A grinder's wheelhead swivels by hand through 360° round a vertical steel column. A ring is wanted for it to rest and turn on, which also holds the top of the column's dust bellows. Heights are from the column's shoulder.

- Column: 100 mm in diameter below the shoulder. Above it comes a seat of 70.06 mm, 9 mm high, then a journal of 69.96 mm.
- Head mount: cast iron, bored 70 mm, with its flat underside 10 mm above the shoulder. It puts about 65 kg on the ring.
- Bellows: a rubber cuff of 123.4 mm bore and 9 mm height, held by a hose clip. The swivelling head must not twist it.
- Swivelling is occasional, with little oil and some grinding dust.
- Quantity: 200 a year.

Two parts meet on this ring: the head, which turns, and the bellows, which must not. The ring therefore has to stay fixed to the column while the head slides on its top.

The bore is 70 mm. It passes over the 69.96 mm journal by hand and then presses onto the 70.06 mm seat with 0.06 mm of interference. A loose ring would be dragged round by the head and would wring the bellows. Both ends of the bore have a chamfer of 0.5 mm, so the ring goes on either way up. A sharp lower edge would be shaved where the seat begins, and would then ride on the small radius that turning leaves in the shoulder's corner. The chamfer's mouth of 71 mm leaves 0.47 mm all round the seat, so I ask the column's designer to keep that radius to 0.4 mm at most.

I use bronze CuSn12, because it slides on the iron mount without seizing when oil is scarce. The pressure is low: 65 kg is 640 N, and on the shoulder's ring of 3,900 mm² that averages 0.16 N/mm².

The outside is 124 mm, so the cuff goes on slightly stretched. The height of 10 mm carries the 9 mm cuff and keeps it 1 mm clear of the turning mount. It is a plain ring, turned and parted off.

CAD program (build123d, mm):

```python
"""Column collar. Heights here are from the floor; the column's shoulder is at 998."""

from build123d import *

HERE = Location()
CUT = Mode.SUBTRACT
JOURNAL_D = 70
CUFF_D = 124
MOUNT_Z = (1008, 1226)
COLLAR_Z = 998


def spun(corners, mode=Mode.ADD, at=HERE, r=0):
    """A section of (diameter, z) turned about z."""
    with BuildPart() as feature:
        with BuildSketch(Plane.XZ) as section:
            Polygon(*[(d / 2, z) for d, z in corners], align=None)
            if r:
                fillet([v for v in section.vertices() if v.X > 0], r)
        revolve(axis=Axis.Z)
    add(at * feature.part, mode=mode)


def steps(start, *lengths, mode=Mode.ADD, at=HERE, lead=0):
    """A stepped shaft or bore along z from start: (diameter, up to z), ...; lead chamfers both ends."""
    corners = []
    for d, end in lengths:
        corners += [(d, start), (d, end)]
        start = end
    (d0, z0), (d1, z1) = corners[0], corners[-1]
    if lead:
        corners = [(d0 - 2 * lead, z0), (d0, z0 + lead), *corners[1:-1], (d1, z1 - lead), (d1 - 2 * lead, z1)]
    spun([(0, z0), *corners, (0, z1)], mode, at)


def bore(start, *lengths, at=HERE):
    steps(start, *lengths, mode=CUT, at=at)


with BuildPart() as collar:
    steps(COLLAR_Z, (CUFF_D, MOUNT_Z[0]), lead=0.5)
    bore(COLLAR_Z, (JOURNAL_D, MOUNT_Z[0]))
    chamfer(collar.edges().filter_by(GeomType.CIRCLE).group_by(SortBy.RADIUS)[0], 0.5)  # leads the bore onto its seat, and clears the radius in the shoulder's corner

result = collar.part
```
